A bench chiller's top must shed spilled water or glycol outside its cabinet and join, without a gasket, to a stainless bath that may stand at -15 °C. With x from the centre line, y back from the cabinet's front face and depths below the top surface, the cabinet's outer faces are at x ±105, y 0 and y 480, with 11 mm front corners, its side walls and front panel end 3 mm down and its rear panel 15.5 mm down, the walls' 2 mm rear corners lie at y 479, and M4 threads face outward at y 60 and 420, 9.5 mm down. The bath, 129 × 281 mm outside with 21 mm corners and 1 mm walls, meets the underside centred at y 233; a loose lid of 144 × 94 mm with a 119 × 73 mm locating pad sits at y 297, and two hose ports at x ±46, y 407 have 16 mm shanks with a flat 7 mm from the axis and must not turn when their collars are tightened. Plan for 400 a year.

Spills must run off outside, so the deck's edge turns down over the walls. I use 1 mm 304 stainless, which withstands coolant and can be welded to the bath all round.

The blank is laser cut and its 15 mm lip pressed in one stroke. That closes the round corners without welds, but needs a punch and die. Holes are cut after pressing, and the deck is polished once the bath is on.

Outside it is 213.2 × 483.2 mm, with the lip 0.6 mm outside the cabinet's faces on every side. The lip covers the top 12 mm of the side walls and front panel. At the rear, a panel that ends 15.5 mm down stops 0.5 mm short of the lip, with no overlap, so a drop that clings to the lip's edge can creep in above the mains inlet. I therefore ask the rear panel's designer to raise its top edge by 12.5 mm and leave its holes where they are. The panel then slides up 12 mm behind the lip, 0.6 mm clear of it, before its screws go in. The lip's front corners, 12.6 mm outside, follow those of the cabinet. Four 4.5 mm holes let screws draw the walls out against it.

The filling hole is 120 × 74 mm, 0.5 mm clear of the pad all round. Its sides lie 3.5 mm inside the bath's wall, so drips fall back in. The port holes are 16.3 mm with a flat, which stops the ports turning.

CAD program (CadQuery, mm):

```python
"""Deck; z is the height above the bench, and the top surface is at z = 559."""

import math

import cadquery as cq

SIDES = (-1, 1)
HALF_W, DEPTH, HEIGHT = 105, 480, 559
T = 1  # sheet thickness
CORNER_R = 11
M4_CLEAR = 4.5
DECK_LIP, DECK_PLAY, DECK_EDGE_R, DECK_REAR_R = 15, 0.6, 3, 5
DECK_SCREW_YS, DECK_SCREW_Z = (60, DEPTH - 60), 549.5  # these screws draw the walls' free tops out against the lip
LID_Y = 297
FILL_W = 120
FILL_L = 74
FILL_R = 10
PORT_X = 46
PORT_Y = 407
SHANK_D = 16
SHANK_FLAT, SHANK_PLAY = 7, 0.15  # a flat on each shank and its hole keeps the fitting from turning


def shank_hole():
    """The hole for a port; its flat lies toward +y."""
    r = SHANK_D / 2 + SHANK_PLAY
    flat = SHANK_FLAT + SHANK_PLAY
    half = math.sqrt(r**2 - flat**2)
    return (
        cq.Workplane("XY")
        .moveTo(-half, flat)
        .threePointArc((0, -r), (half, flat))
        .close()
        .extrude(3, both=True)
    )


def deck_form(inset, height):
    """The deck's outside as a solid, or with inset = T its inside."""
    grow = DECK_PLAY + T - inset
    return (
        cq.Workplane("XY", origin=(0, DEPTH / 2, HEIGHT - inset))
        .rect(2 * (HALF_W + grow), DEPTH + 2 * grow)
        .extrude(-height)
        .edges("|Z and <Y")
        .fillet(CORNER_R + grow)
        .edges("|Z and >Y")
        .fillet(DECK_REAR_R - inset)
        .faces(">Z")
        .edges()
        .fillet(DECK_EDGE_R - inset)
    )


deck = deck_form(0, DECK_LIP).cut(deck_form(T, DECK_LIP))

fill_opening = (
    cq.Workplane("XY", origin=(0, LID_Y, HEIGHT))
    .rect(FILL_W, FILL_L)
    .extrude(-T)
    .edges("|Z")
    .fillet(FILL_R)
)
deck = deck.cut(fill_opening)

for s in SIDES:  # outlet on the left, return on the right
    deck = deck.cut(shank_hole().translate((s * PORT_X, PORT_Y, HEIGHT)))

screw_holes = (
    cq.Workplane("YZ")
    .pushPoints([(y, DECK_SCREW_Z) for y in DECK_SCREW_YS])
    .circle(M4_CLEAR / 2)
    .extrude(HALF_W + 5, both=True)
)
deck = deck.cut(screw_holes)

result = deck
```
